- Couples a gearmotor to a disc brush that staff lay on the floor; the motor comes down onto it.
- Datum: top face of the brush, z up.
- Brush (bought): bore 50; three 10 mm holes on a 35 radius; flush steel ring, 54 to 88 across, for magnets. The bore is open down to the floor at −44.
- The brush may lie 10 mm off centre, and must drop off when pushed down.
- Motor shaft: 15 mm with a 5 mm key that stands 2 mm out of it from 0 to +16, M6 thread in its end at −2, collar 20 across at +18.
- Deck underside at +20.
- To carry: 8 × 20 dowel pins, 12 × 4 magnets, and an M6 screw with a washer 24 across and 3 thick.
- Torque 6.5 N m, peak 13; 200 rpm.
- Water and detergent. 900 a year.

The brush has to find its own centre, so a nose leads. Its tip is 30 mm across, which enters the 50 mm bore even 10 mm off line. A cone widens to a 49.6 mm pilot 10 mm long. The drive pins stand out only 8 mm, so the brush is centred before they reach their holes.

A 90 mm flange, 12 thick, lies on the brush. It holds three pressed pins on the 35 mm radius, with three magnets between them in pockets 4 mm deep. At peak each pin carries 13 / (3 × 0.035) = 124 N.

A boss reaches up to the shaft's collar. The washer's seat at −3 lies 1 mm past the shaft's end, so the screw clamps the hub and not the shaft. Washer and screw head hide in a 26 mm recess in the nose.

The body is round, so it is turned, then drilled and broached. Aluminium, anodised, resists the water; the key presses on it with about 54 MPa.

The part in build123d (millimetres):

```python
"""Brush hub. The brush centres on its nose, is driven by three pins and hangs on three magnets."""

import math
from build123d import *

LEAD = 0.5  # lead-in chamfers
DOWEL_PRESS = 0.03
HEIGHT = 1035
HUB_KEYWAY = (5, 9.8)
BRISTLE_H = 30
BRUSH_BACK_T = 14
BRUSH_BORE = 50
BRUSH_TOP = BRISTLE_H + BRUSH_BACK_T
BRUSH_HUB_D = 90
BRUSH_HUB_T = 12
BRUSH_HUB_NOSE = 24
BRUSH_HUB_BOSS = 6
DRIVE_PIN_R = 35
HUB_TIP_D = 30
HUB_PILOT = 10
BRUSH_SHAFT, BRUSH_SHAFT_END, MAGNET_SEAT = 15, 42, (12.1, 4)
ON_FLOOR = (Align.CENTER, Align.CENTER, Align.MIN)


def ring_of(radius, count, start=0, about=(0, 0)):
    turns = [math.radians(start + 360 * k / count) for k in range(count)]
    return [(about[0] + radius * math.cos(t), about[1] + radius * math.sin(t)) for t in turns]


def holes(d, points, plane=Plane.XY):
    """Through holes in the part that is being built. A tapped hole has its thread's major diameter."""
    with Locations(*(plane.location * Pos(*p) for p in points)):
        Cylinder(d / 2, 2 * HEIGHT, mode=Mode.SUBTRACT)


def turned(*outline):
    """A half section of (diameter, z) corners, revolved about z."""
    with BuildPart() as body:
        with BuildSketch(Plane.XZ):
            Polygon(*((d / 2, z) for d, z in outline), align=None)
        revolve(axis=Axis.Z)
    return body.part


def keyway(width, reach, low, high):
    """A broached keyway toward +x, in the part that is being built."""
    with Locations((0, 0, low)):
        Box(reach, width, high - low, align=(Align.MIN, Align.CENTER, Align.MIN), mode=Mode.SUBTRACT)


HUB_SEAT = BRUSH_SHAFT_END - 1 - BRUSH_TOP  # floor of the recess for the hub's washer
DRIVE_PINS, HUB_MAGNETS = ring_of(DRIVE_PIN_R, 3), ring_of(DRIVE_PIN_R, 3, 60)

nose, top, bore = BRUSH_BORE - 0.4, BRUSH_HUB_T + BRUSH_HUB_BOSS, BRUSH_SHAFT + 0.03
with BuildPart() as hub:
    add(turned((26, -BRUSH_HUB_NOSE), (HUB_TIP_D, -BRUSH_HUB_NOSE), (nose, -HUB_PILOT), (nose, 0), (BRUSH_HUB_D, 0), (BRUSH_HUB_D, BRUSH_HUB_T - 1), (BRUSH_HUB_D - 2, BRUSH_HUB_T),
               (34, BRUSH_HUB_T), (34, top), (bore + 2 * LEAD, top), (bore, top - LEAD), (bore, HUB_SEAT), (26, HUB_SEAT)))
    keyway(*HUB_KEYWAY, HUB_SEAT, top)
    holes(8 - DOWEL_PRESS, DRIVE_PINS)
    with Locations(*HUB_MAGNETS):
        Cylinder(MAGNET_SEAT[0] / 2, MAGNET_SEAT[1], align=ON_FLOOR, mode=Mode.SUBTRACT)

result = hub.part
```
